When the hollow rod of an electric actuator retracts too far, a soft stop on the tip of the turning screw must meet the flat plug in the rod and give way by 2 mm before metal stops the nut elsewhere at 7,562 N. From the plug's face, with the rod parked, the stop should begin at 1 mm and is backed by a bushing at 11 mm; the 6 mm tip of the screw ends at 4 mm and carries a circlip and a 12 mm washer whose rear face is at 7.8 mm, and neither tip nor circlip may ever touch the plug. All this lies in grease, which must get past, inside a 20 mm bore that slides along the stop; 400 a year are required.

The part has to yield and recover in grease, so it is turned from TPU. It is 10 mm long and fills the space from the bushing to 1 mm short of the plug; the 2 mm of squeeze is a fifth of that length.

A cup in the front, 13 mm across and 6.8 mm deep, hides washer and circlip. The web of 3.2 mm behind them is what keeps the bumper on the tip. The rim around the cup, 2.5 mm thick, makes the contact. It stands 3 mm ahead of the screw's tip, so 1 mm is still free when metal takes over.

The outside is 18 mm. That leaves 1 mm all round in the bore, for grease to pass and for the rim to bulge. How much of a fast impact it absorbs is to be tested.

Two notches right across the rim, opposite each other, 3 mm wide and 3 mm deep, let the bumper yield freely. An unbroken rim would close the cup on the flat plug, and 2 mm of squeeze over a 13 mm mouth must push out about 265 mm³ of grease, which would have no way to leave. Through the notches it goes out into the gap round the bumper. Even if all the squeeze came off their depth, 1 mm would stay open. One pass of a 3 mm cutter across the turned piece makes both.

The model, in FreeCAD:

```python
"""Bumper A. The front of its rim is on z = 0, 1 mm behind the parked plug's face; the end on the bushing is on z = -10."""

import FreeCAD as App
import Part
from FreeCAD import Vector

EDGE = 0.5  # broken edges and lead-ins
BUMPER_SQUEEZE = 2  # then the roller nut's back meets the housing, which bears the full thrust
TIP_SUNK, TIP_END = BUMPER_SQUEEZE + 1, 1.5  # the screw's tip: below the bumper's rim, and beyond its circlip
RIM_NOTCH = 3  # width and depth of the grease notches in the bumper's rim: deeper than the squeeze, so that they stay open
WASHER = {6: (6.4, 12, 1.6)}  # ISO 7089: bore, outside, thickness
CIRCLIP = {6: (5.7, 0.7, 1.3, 2.7, 1.2, 1.5)}

tube_bore = 20
tip_d = 6
bumper_l = 10
bumper_cup = (WASHER[tip_d][1] + 1, TIP_SUNK + TIP_END + CIRCLIP[tip_d][1] + WASHER[tip_d][2])
bumper_d = tube_bore - 2


def bore(d, depth):
    return Part.makeCylinder(d / 2, depth, Vector(0, 0, -depth))


bumper = Part.makeCylinder(bumper_d / 2, bumper_l, Vector(0, 0, -bumper_l))
bumper = bumper.makeChamfer(EDGE, [e for e in bumper.Edges if isinstance(e.Curve, Part.Circle)])
bumper = bumper.cut(bore(tip_d, bumper_l))
bumper = bumper.cut(bore(*bumper_cup))  # washer and circlip lie below the rim that the rod end meets
notches = Part.makeBox(tube_bore, RIM_NOTCH, RIM_NOTCH, Vector(-tube_bore / 2, -RIM_NOTCH / 2, -RIM_NOTCH))
bumper = bumper.cut(notches)  # one cut right across makes both notches

result = bumper
Part.show(result)
```
